This shaft carries the motor's rotor inside a robot's joint drive and turns the reducer's input; 30 are needed a year. Distances run back from the front of the shaft's seat in the reducer's hub. The seat is 6 long, with a 14 mm bore and a flat 6.5 from the axis; the hub's bore goes on for 3 in front of it and holds a lip seal there. Two ball bearings, 15 bore and 5 wide, sit at 9 to 14 and 27 to 32. The magnet ring, 18 bore and 8 long, sits at 16 to 24 and slides on from behind. An encoder disc with a 15 mm bore follows the rear bearing, up to 35.2. A 10 mm cable tube runs right through the middle and turns at another speed. The motor peaks at 0.9 N m and runs at 1,800 rpm.

The cable tube sets the bore: 11 mm leaves 0.5 all round. That makes a thin shaft, with 1.5 mm of wall in the reducer's hub and 0.95 behind the flat. Torque isn't the trouble, since 0.9 N m gives only about 4 MPa behind the flat. Stiffness and true running are, so the shaft is steel. Stainless 303 cuts cleanly and needs no coating that would upset the fits.

All diameters are turned on one axis: 13.975 for the hub and 14.975 for bearings and encoder disc, each 0.025 under size for adhesive, and 17.96 for the magnets.

Shoulders place the parts. The front bearing stops at a step of 17.4, the magnet ring at a 20 mm collar, and the rear bearing at the end of the magnets' seat. The steps rise from both ends to that collar, so nothing has to pass a larger diameter. The flat is milled last, to 6.45 ± 0.02 from the axis. At 6.5, where the hub's own flat stands, it would have no play, and the hub might not go on. Adhesive fills the gap of 0.05.

The part in CadQuery (millimetres):

```python
"""Rotor shaft. Its front end, from which the brief measures, is at z = -15, and back is -z."""

import cadquery as cq

REDUCER_BACK = -24
CAM_D, CAM_FLAT, CAM_FRONT, CAM_BACK = 14, 6.5, -15, -21
FLAT_PLAY = 0.05  # between the hub's flat, at CAM_FLAT, and the shaft's; adhesive fills it
ROTOR_BORE = 18
STACK_FRONT = -31
ROTOR_BEARING = (15, 24, 5)
WEB_FRONT = -42
BOARD_SEAT = -51.5
SCALE_GAP = 1.3
SHAFT_BORE = 11
SHAFT_END = BOARD_SEAT + SCALE_GAP
LEAD_IN = 0.3
SLIP = 0.04
BOND = 0.025

JOURNAL, BEARING_D, BEARING_W = ROTOR_BEARING
FRONT_BEARING_BACK = REDUCER_BACK - BEARING_W


def turned(diameter, front, back):
    """A cylinder about z, from front to back."""
    return cq.Workplane("XY", origin=(0, 0, back)).circle(diameter / 2).extrude(front - back)


cam = turned(CAM_D - BOND, CAM_FRONT, CAM_BACK).faces(">Z").edges().chamfer(LEAD_IN)
journal = (
    turned(JOURNAL - BOND, CAM_BACK, SHAFT_END)
    .faces(">Z").edges().chamfer(0.2)
    .faces("<Z").edges().chamfer(LEAD_IN)
)
shoulder = turned(JOURNAL + 2.4, FRONT_BEARING_BACK, FRONT_BEARING_BACK - 1)
collar = turned(ROTOR_BORE + 2, STACK_FRONT + 1, STACK_FRONT)
seat = turned(ROTOR_BORE - SLIP, STACK_FRONT, WEB_FRONT).faces("<Z").edges().chamfer(LEAD_IN)

flat = (
    cq.Workplane("XY", origin=(CAM_FLAT - FLAT_PLAY, 0, CAM_BACK))
    .box(CAM_D, 2 * CAM_D, CAM_FRONT - CAM_BACK, centered=(False, True, False))
)

result = (
    journal
    .union(cam)
    .union(shoulder)
    .union(collar)
    .union(seat)
    .cut(turned(SHAFT_BORE, CAM_FRONT, SHAFT_END))
    .cut(flat)
)
```
